Hold a small gear motor upright under the lead screw of a machine slide, in line with the screw. The gearbox is 56 mm across. Its front face looks up and has a centring boss of 32 mm, 4 mm high, and four M5 threads 10 mm deep on a 44 mm circle. A 30 mm coupling begins 17 mm above that face. The bracket mounts on a machined iron pad, 94 mm wide, whose face lies 40 mm behind the motor's axis and reaches from 3 mm below the gearbox's face to 19 mm above it. All this sits in a channel 140 mm wide, open to the front. The motor weighs 1.6 kg and can twist with 3.2 N m when stalled. 40 brackets a year.

Everything fits in one flat block, 90 x 70 x 16 mm, so I mill it from aluminium plate. A welded angle would need machining after welding to square its two faces.

The thickness of 16 mm leaves 1 mm under the coupling. The boss sits in a 32.05 mm bore with a small lead-in, so the bore centres the motor and the screws only clamp. The four M5 heads are sunk 8 mm from above; M5 x 16 screws then have 8 mm in the gearbox.

Two M6 x 50 screws, 70 mm apart, run from front to back through the block's mid-plane into the pad. Their heads lie in 11 mm counterbores 32 mm deep, reached through the open channel, with 2.5 mm of metal above and below. Stalled, the motor's twist loads them with 3.2 N m / 0.07 m = 46 N each, one in pull and one in push. Its weight, 16 N at 40 mm in front of the pad, tips the block about its lower edge, 8 mm below the screws: 16 N x 40 / 8 / 2 = 40 N more pull on each. That makes 86 N at most, far below the several kN with which an M6 clamps.

CAD program (FreeCAD, mm):

```python
"""Motor bracket."""

import math
import FreeCAD as App
import Part
from FreeCAD import Vector

LEAD_IN = 0.8
TAIL_COLUMN_Y = 660
CHANNEL_D = 35
LEAD_Y = 655
HEADS = {
    "ISO4762": {3: (5.5, 3, 2.5), 4: (7, 4, 3), 5: (8.5, 5, 4), 6: (10, 6, 5), 8: (13, 8, 6), 10: (16, 10, 8), 12: (18, 12, 10), 16: (24, 16, 14)},
}
CAP = "ISO4762"
CLEARANCE = {3: 3.4, 4: 4.5, 5: 5.5, 6: 6.6, 8: 9, 10: 11, 12: 13.5, 16: 17.5}
FRONT = Vector(0, -1, 0)
UP = Vector(0, 0, 1)


def pair(apart, middle=0):
    return middle - apart / 2, middle + apart / 2


def circle_of(diameter, count, z=0, start=0):
    angles = [math.radians(start + 360 * k / count) for k in range(count)]
    return [Vector(diameter / 2 * math.cos(a), diameter / 2 * math.sin(a), z) for a in angles]


class Screws:
    """Like screws at one joint. Each mouth lies on the tapped face, axis toward the head, which bears grip above it in a counterbore sink deep."""

    def __init__(self, d, grip, mouths, axis, sink):
        self.d, self.grip, self.mouths, self.axis, self.sink = d, grip, mouths, axis, sink
        self.sink_d = math.ceil(HEADS[CAP][d][0] + 1)


CHANNEL_BACK = TAIL_COLUMN_Y + CHANNEL_D - LEAD_Y
GEAR_MOTOR_SCREWS = Screws(5, 8, circle_of(44, 4, start=45), UP, 8)
MOTOR_BRACKET_SCREWS = Screws(6, 38, [Vector(x, CHANNEL_BACK, 8) for x in pair(70)], FRONT, 32)


def clearance_holes(*groups):
    holes = []
    for screws in groups:
        for mouth in screws.mouths:
            seat = mouth + screws.axis * screws.grip
            holes.append(Part.makeCylinder(CLEARANCE[screws.d] / 2, screws.grip, mouth, screws.axis))
            holes.append(Part.makeCylinder(screws.sink_d / 2, screws.sink, seat, screws.axis))
    return holes


PLANETARY_GEAR_MOTOR_BOSS = 32  # centring boss diameter
MOTOR_PILOT = PLANETARY_GEAR_MOTOR_BOSS + 0.05

bracket = Part.makeBox(90, CHANNEL_BACK + 30, 16, Vector(-45, -30, 0))
bracket = bracket.cut(Part.makeCylinder(MOTOR_PILOT / 2, 16))
bracket = bracket.cut(Part.makeCone(MOTOR_PILOT / 2 + LEAD_IN, MOTOR_PILOT / 2, LEAD_IN))
for hole in clearance_holes(GEAR_MOTOR_SCREWS, MOTOR_BRACKET_SCREWS):
    bracket = bracket.cut(hole)

result = bracket
Part.show(result)
```
